Needed: 20,000 a year of a keeper that stops a mains plug from being tugged out of a power supply's inlet. It stays on the inlet and is worked by hand, without tools.

Sizes are in mm, from the inlet's axis and its front face.

- The inlet's flange is 37 wide. Each side has a round eye, 2.1 diameter and 3.4 deep, level with the axis and 3 behind the face.
- The plug's body is 34 wide and ends 30 to 32 in front of the face. Behind it the neck is up to 20 in diameter.
- The keeper must clear the way for the plug, then hold it in from behind.
- A tug on the cord is up to 50 N.
- The plug may back out 5 at most.
- The case ends 25.5 to one side of the axis; nothing may stand beyond it.
- On the other side the supply's handle, a bar 4.5 thick, crosses 18 above the axis and 9.75 in front of the face.
- Indoor air, up to 40 °C.

A hinged loop does this in one piece: 1.5 mm stainless spring wire, shaped on a wire bender. The ends turn inward into the eyes, and the legs spring apart to let them in. Lifted 45°, just short of the handle, the loop stands 26 mm above the axis and leaves the plug's way clear.

Bent only to its fitted shape, the bail just touches the eyes' floors with its ends, and nothing keeps them there if a bend comes out wide. So each leg is bent 8° further in at the loop, which is 5.3 mm at its end, and presses on the floor with about 4 N. The model shows the bail free, as it leaves the wire bender; the sizes below are as fitted.

The loop lies 38 mm from the eyes, so its inner side is 34.25 mm from the inlet's face. The plug can back out 2.3 to 4.3 mm. The loop arches over the neck at 11 mm radius on the wire's centre, which leaves 20.5 mm inside, and it is open below so that it can drop on.

The legs run 37.5 mm apart inside, clear of the plug's body. A jog of 4.3 mm in each adds about 4 mm of wire for spring and still ends 24.6 mm from the axis, inside the case's edge.

A 50 N tug puts 25 N in each leg. If the plug bears 11 mm off the axis, the wire sees 25 × 8.5 / 0.33 = 640 MPa, fair for spring wire. The jogs see more: they stand 5.3 mm outside the eyes' mouths, and the tug raises the ends' press to about 6 N, 30.5 mm away. That makes (25 × 5.3 + 6 × 30.5) / 0.33 = 960 MPa, a little over half the wire's strength. A load on the crest alone would be harder, so the tug needs a test.

The model, in OpenSCAD:

```openscad
/*
Cord bail, free and level: its legs are sprung outward to fit the eyes.

The origin is on the inlet's axis, midway between the eyes and 3 behind the inlet's front face.
-X points out to the plug, Z up.
*/

$fn = 96;

INLET_FLANGE = [37, 28, 7];
BAIL_D = 1.5;
BAIL_L = 38;
BAIL_HALF = 19.5;
BAIL_R = 2;
EYE_DEPTH = 3.4;
BAIL_FREE = 8;  // each leg is bent so many degrees further in, and presses on its eye's floor
JOG_FROM = 17.5;
JOG_TO = 32.5;
JOG = 4.3;
JOG_ANGLE = 65;
LOOP_HALF = 12;
LOOP_ANGLE = 62;
LOOP_R = 11;
JOG_RUN = JOG / tan(JOG_ANGLE);
FITTED_LEG = [
    [0, INLET_FLANGE[0] / 2 - EYE_DEPTH],
    [0, BAIL_HALF],
    [-JOG_FROM, BAIL_HALF],
    [-JOG_FROM - JOG_RUN, BAIL_HALF + JOG],
    [-JOG_TO + JOG_RUN, BAIL_HALF + JOG],
    [-JOG_TO, BAIL_HALF],
    [-BAIL_L, BAIL_HALF]
];
// The leg so far is as fitted; free, it is turned in about its bend at the loop
LOOP_BEND = [-BAIL_L, BAIL_HALF];
FREE_TURN = [[cos(BAIL_FREE), sin(BAIL_FREE)], [-sin(BAIL_FREE), cos(BAIL_FREE)]];
BAIL_LEG = concat(
    [for (p = FITTED_LEG) LOOP_BEND + FREE_TURN * (p - LOOP_BEND)],
    [[-BAIL_L, LOOP_HALF]]
);
BAIL_PATH = concat(
    [for (p = BAIL_LEG) [p[0], -p[1], 0]],
    [[-BAIL_L, 0, LOOP_HALF * tan(LOOP_ANGLE)]],
    [for (i = [len(BAIL_LEG) - 1 : -1 : 0]) [BAIL_LEG[i][0], BAIL_LEG[i][1], 0]]
);
BAIL_RADII = [for (i = [1 : 15]) i == 8 ? LOOP_R : BAIL_R];

function unit(v) = v / norm(v);

// Arc of radius r at a corner, as [point, direction] pairs
function corner_arc(before, corner, after, r) =
    let (
        u = unit(before - corner),
        v = unit(after - corner),
        half = acos(u * v) / 2,
        arc_start = corner + u * (r / tan(half)),
        centre = corner + unit(u + v) * (r / sin(half)),
        inward = unit(centre - arc_start),
        turn = 180 - 2 * half,
        steps = ceil($fn * turn / 360)
    )
    [for (i = [0 : steps])
        let (a = turn * i / steps)
        [centre + r * (-u * sin(a) - inward * cos(a)), -u * cos(a) + inward * sin(a)]];

// Polyline through the points, with an arc of the given radius at each inner corner
function rounded_path(points, radii) =
    let (last = len(points) - 1)
    concat(
        [[points[0], unit(points[1] - points[0])]],
        [for (i = [1 : last - 1])
            each corner_arc(points[i - 1], points[i], points[i + 1], radii[i - 1])],
        [[points[last], unit(points[last] - points[last - 1])]]
    );

// Round wire along a path that is nowhere vertical
module wire(path, d) {
    n = $fn;
    rings = len(path);
    points = [for (p = path)
        let (
            side = unit(cross(p[1], [0, 0, 1])),
            up = cross(side, p[1])
        )
        for (j = [0 : n - 1])
            p[0] + d / 2 * (side * cos(360 * j / n) + up * sin(360 * j / n))];
    faces = concat(
        [[for (j = [n - 1 : -1 : 0]) j]],
        [for (i = [0 : rings - 2], j = [0 : n - 1])
            let (k = (j + 1) % n)
            [i * n + j, i * n + k, (i + 1) * n + k, (i + 1) * n + j]],
        [[for (j = [0 : n - 1]) (rings - 1) * n + j]]
    );
    polyhedron(points = points, faces = faces, convexity = 6);
}

wire(rounded_path(BAIL_PATH, BAIL_RADII), BAIL_D);
```
